Three insulated motor leads, each 2 mm thick, pass from a connector box down into a servo motor through a milled slot with sharp edges. They carry 400 V and must never chafe.

- The slot is 32 x 7 mm with round ends, its long side across the motor.
- Above is a flat face. Below, the wall ends in a round bore of 60 mm radius whose axis is 64.3 mm under that face, so the wall is 4.3 thick in the middle and about 6.5 at the slot's ends.
- On top, a gasket begins 1.3 mm from one long edge of the slot.
- The leads are threaded by hand, side by side.
- The metal may reach 100 °C for years.
- It stays put without tools or glue. Yearly need: 10,000.

Silicone stays soft at 100 °C and insulates, and it moulds in one shot with the parting line under the rim.

The sleeve is 0.2 mm larger than the slot each way, but that squeeze alone doesn't hold it safely. It is under 1% of the girth, which in soft silicone grips with less than 1 N, so a lead drawn upward can lift a plain sleeve, and 0.3 mm of lift bares the sharp lower edge. So it has a lip at each round end, 1 mm thick, reaching 1 mm past the slot's end under the bore and no wider than the slot's 7 mm; the long sides stay plain, as the motor's core lies only 0.2 mm from one and the rear shield's spigot 0.3 mm from the other. Over the lips it is 32 + 2 x 1 = 34 mm long, so its ends catch under the 32 mm slot and can't rise out unless the lips fold. They fold to pass the slot and spring out below, and bend the same way to leave the mould. Its wall is 0.9 mm, which leaves an opening of 30.4 x 5.4 mm for three 2 mm leads.

On top a rim 0.8 mm high spreads 1 mm past the slot. It covers the upper edge, stops the part from dropping through, and stays 0.3 mm clear of the gasket as that is laid. Screwed down from 2 to 1.55 mm, the gasket's 3.1 mm wide strip spreads about 0.7 mm toward the slot and leans on the rim; both are soft, so they may touch. Between the lips the lower end is cut to a radius of 59.7 mm, so it follows the bore and stands 0.3 mm proud; the lips follow the bore too and stand 1 mm proud. That covers the lower edge too, at the middle and at the deeper ends alike.

CAD program (CadQuery, mm):

```python
"""Grommet. It lines the frame's window; its rim lies on z = 0."""

import cadquery as cq

FRAME = 129
BORE_R = 60
SEAT_DEPTH = 0.2
WINDOW_L = 32
WINDOW_W = 7
GROMMET_WALL, GROMMET_RIM, GROMMET_GRIP = 0.8, 1, 0.2
GROMMET_LIP = 1  # thickness of the lips under the bore, and their reach past the window's ends
FOOT_Y = FRAME / 2 - SEAT_DEPTH

grommet = cq.Workplane("XY")
for grow, high in ((2 * GROMMET_RIM, GROMMET_WALL), (GROMMET_GRIP, -2 * (FOOT_Y - BORE_R))):
    grommet = grommet.union(
        cq.Workplane("XY")
        .slot2D(WINDOW_L + grow, WINDOW_W + grow)
        .slot2D(WINDOW_L - 2 * GROMMET_WALL, WINDOW_W - 2 * GROMMET_WALL)
        .extrude(high)
    )
bore = cq.Workplane("XZ", origin=(0, 0, -FOOT_Y)).circle(BORE_R - 0.3).extrude(WINDOW_W, both=True)
grommet = grommet.cut(bore)

# lips at the round ends only: the core and the rear shield lie close to the long sides
lip_ring = (
    cq.Workplane("XZ", origin=(0, 0, -FOOT_Y))
    .circle(BORE_R)
    .circle(BORE_R - GROMMET_LIP)
    .extrude(WINDOW_W, both=True)
)
lips = (
    cq.Workplane("XY")
    .slot2D(WINDOW_L + 2 * GROMMET_LIP, WINDOW_W)
    .slot2D(WINDOW_L - 2 * GROMMET_WALL, WINDOW_W - 2 * GROMMET_WALL)
    .extrude(-2 * (FOOT_Y - BORE_R))
    .cut(cq.Workplane("XY").box(WINDOW_L + 2 * GROMMET_LIP - WINDOW_W, 2 * WINDOW_W, FRAME))
    .intersect(lip_ring)
)

result = grommet.union(lips)
```
